Six of these hold the cover on a sealed motor box, and must come off for repair and go on again. With the cover's top face as datum, the underside of the box's flange lies 43.8 mm below it; both flanges are 3.6 mm thick, end in the same upright plane and stand out 4.8 mm or more from the wall. On each of the two faces a ridge 0.8 mm high runs along the edge, 1.6 mm deep. Keepers on the edges stand 14.4 mm apart and 2 mm proud. The seal needs no pressing, but warm air in the box can lift the cover with 44 N at each place. The box works in chlorinated water. That makes 360,000 a year.

A C-shaped snap clip needs no tool to fit and no thread in a sealed wall. Acetal springs back after many openings and doesn't rust, and moulding suits the number.

The clip is 14 mm wide, so the keepers hold it in place sideways. Its barbs drop 0.8 mm behind the two ridges. To pass them it must open by 1.6 mm in all, and nearly all of that has to come from its long back: 2.4 mm thick over 46 mm, it strains by about 1.1 per cent. Short stiff hooks would strain far more.

The back needs room to bend that far, so it stands 1 mm off the flanges' edges. To lift a barb by 0.8 mm, 3.95 mm from the middle of the back, each end must tilt by 1 in 5. At the flange's far corner, 4.4 mm along, that brings the back in by 0.9 mm, and with the barb's 0.15 mm of play behind the ridge it has 1.15 mm of room. Only 0.2 mm off the edges, on arms shorter by 0.8 mm, it would come in by 1.1 mm and have 0.35 mm, and the clip wouldn't snap on. The back still lies 1 mm deep between the keepers.

The 44 N acts 3 mm from the middle of the back. With the direct pull that gives about 11 MPa, well within acetal. The arms have sloped noses to ride up the ridges, and both ends are alike, so the clip can't be fitted upside down.

The part in build123d (millimetres):

```python
"""Cover clip."""

from math import pi, radians, sin, tan
from build123d import *

DRAFT = 0.6
SLOPE = tan(radians(DRAFT))
TRACK_PITCH = 9.8
BELT = 2.8
TREAD = 2.2
FRONT_TEETH, REAR_TEETH = 40, 22
FRONT_R, REAR_R = (n * TRACK_PITCH / 2 / pi for n in (FRONT_TEETH, REAR_TEETH))
FRONT_Z, REAR_Z = (r + BELT / 2 + TREAD for r in (FRONT_R, REAR_R))
MODULE = 2
PINION_TEETH = 12
RING_TEETH = 52
GEAR_CENTRES = MODULE * (RING_TEETH - PINION_TEETH) / 2
DRIVE_ANGLE = 30
DRIVE_Z = FRONT_Z + GEAR_CENTRES * sin(radians(DRIVE_ANGLE))
BOX_TOP = 124.4
BELT_T = 3.6
CAP_T = 3.6
DECK = BOX_TOP + CAP_T
CLIP_W = 14
RIDGE = 0.8
BARB = [(3.2, -3.4), (3.2, 4.6), (1.3, 4.6), (0.02, 3), (0.02, 1.75), (RIDGE + 0.02, 1.7), (RIDGE + 0.02, -1)]  # the back stands 1 off the flanges' edges, with room to bend inward as the clip snaps on


def clip(span, heel):
    """A C clip that snaps over a ridge at each end; x = 0 lies on the underside of the box's flange and x = span on the cover's top face, and y runs inward from the flanges' edges."""
    with BuildPart() as p:
        for z in (-CLIP_W / 2, 0, CLIP_W / 2):
            with BuildSketch(Plane.XY.offset(z)):
                Polygon(*[(span + x, y) for x, y in BARB], *heel[::-1], align=None)
                offset(amount=-0.01 - abs(z) * SLOPE, kind=Kind.INTERSECTION)
        loft(ruled=True)
    return p.part


COVER_SPAN = DECK - (DRIVE_Z - BELT_T / 2)

with BuildPart() as p:
    add(clip(COVER_SPAN, [(-d, y) for d, y in BARB]))

result = p.part
```
